- Job: hold the lower of two spindle bearings under the mounting plate of a rover's robot arm.
- Datum: the plate's underside and the spindle's axis.
- Plate: 5 mm thick, with a 35 mm bore on the axis. Another part fills the upper half of that bore. Two M5 threads stand 70 mm apart across the axis.
- Bearing: 47 mm outside, 9 mm wide, lying 3 to 12 mm below the datum. It enters from below. Its inner ring must turn free.
- Spindle: 30 mm, coming from above through the bearing and ending 16.5 mm below the datum.
- A separate ring, with an M50 × 1 thread on its lowest 4.5 mm, clamps the outer ring from below. The ring's lower face lies 20 mm below the datum.
- Load: 3.5 kN radial on the bearing, from any side.
- Room: a 120 mm opening in the deck, 100 mm deep.
- Outdoors, dry and dusty. Two a year.

The bearing has to sit true to the plate's bore under 3.5 kN, so this is a turned part of 6061-T6, with only its two ears milled.

A pilot of 34.97 mm, 2.3 mm high, centres it in the 35 mm bore and leaves the upper half free. The seat is 0.02 mm under the bearing's 47 mm, so the outer ring doesn't creep. Pressure there is only 3,500 / (47 × 9) = 8 MPa. Above the seat, a 40 mm relief, 0.5 mm deep, keeps the inner ring clear, and a 31 mm passage lets the spindle through.

The mouth has the M50 × 1 thread over 5 mm, with 2 mm of run-out before the seat. The outside is 55 mm, which leaves 2.5 mm of wall round the thread and 4 mm round the bearing.

Two ears, 5 mm thick, take M5 screws from below into the plate. Full flanges would only add weight.

The part in CadQuery (millimetres):

```python
"""Base housing. Its lower face lies on z = 0, and the plate's underside, the datum, on z = 20."""

from math import acos, cos, degrees, radians, sin
import cadquery as cq

LEAD = 0.5  # lead-in of bores and shafts
TIGHT = 0.02
CLEAR = {3: 3.4, 4: 4.5, 5: 5.5, 6: 6.6}  # ISO 273 medium
B6906 = (30, 47, 9)
FIXED_Z = 20
HOUSING_D, EAR_T, EAR_R, EAR_PITCH = 55, 5, 8.5, 70
PILOT_D, PILOT_H, PASSAGE_D, RELIEF_D = 35, 2.3, 31, 40
LOWER_BEARING_Z = 8
CAP_THREAD = (50, 1, 5)


def polar(r, angle, about=(0, 0)):
    return about[0] + r * cos(radians(angle)), about[1] + r * sin(radians(angle))


seat, (thread_d, pitch, thread_l) = LOWER_BEARING_Z + B6906[2], CAP_THREAD
mouth = thread_l + 2 * pitch
top = FIXED_Z + PILOT_H

body = cq.Workplane("XY").circle(HOUSING_D / 2).extrude(FIXED_Z).faces("<Z").edges().chamfer(LEAD)

# Both ears, joined to the housing by tangents
housing_r, ear_x = HOUSING_D / 2, EAR_PITCH / 2
lean = degrees(acos((housing_r - EAR_R) / ear_x))
right, left = (ear_x, 0), (-ear_x, 0)
ears = (
    cq.Workplane("XY", origin=(0, 0, FIXED_Z - EAR_T))
    .moveTo(*polar(housing_r, -lean))
    .lineTo(*polar(EAR_R, -lean, right))
    .threePointArc(polar(EAR_R, 0, right), polar(EAR_R, lean, right))
    .lineTo(*polar(housing_r, lean))
    .threePointArc((0, housing_r), polar(housing_r, 180 - lean))
    .lineTo(*polar(EAR_R, 180 - lean, left))
    .threePointArc(polar(EAR_R, 180, left), polar(EAR_R, 180 + lean, left))
    .lineTo(*polar(housing_r, 180 + lean))
    .threePointArc((0, -housing_r), polar(housing_r, -lean))
    .close()
    .extrude(EAR_T)
    .faces(">Z")
    .workplane(origin=(0, 0, FIXED_Z))
    .pushPoints([right, left])
    .hole(CLEAR[5], EAR_T)
)

pilot = (
    cq.Workplane("XY", origin=(0, 0, FIXED_Z))
    .circle((PILOT_D - 0.03) / 2)
    .extrude(PILOT_H)
    .faces(">Z")
    .edges()
    .chamfer(LEAD)
)

bearing_r = (B6906[1] - TIGHT) / 2
bore = (
    cq.Workplane("XZ")
    .polyline([
        (0, 0),
        (thread_d / 2, 0),
        (thread_d / 2, thread_l),
        ((thread_d - pitch) / 2, thread_l),  # the thread's run-out
        ((thread_d - pitch) / 2, mouth),
        (bearing_r + LEAD, mouth),
        (bearing_r, mouth + LEAD),
        (bearing_r, seat),
        (RELIEF_D / 2, seat),  # clears the inner ring
        (RELIEF_D / 2, seat + 0.5),
        (PASSAGE_D / 2, seat + 0.5),
        (PASSAGE_D / 2, top),
        (0, top),
    ])
    .close()
    .revolve(360, (0, 0), (0, 1))
)

result = body.union(ears).union(pilot).cut(bore)
```
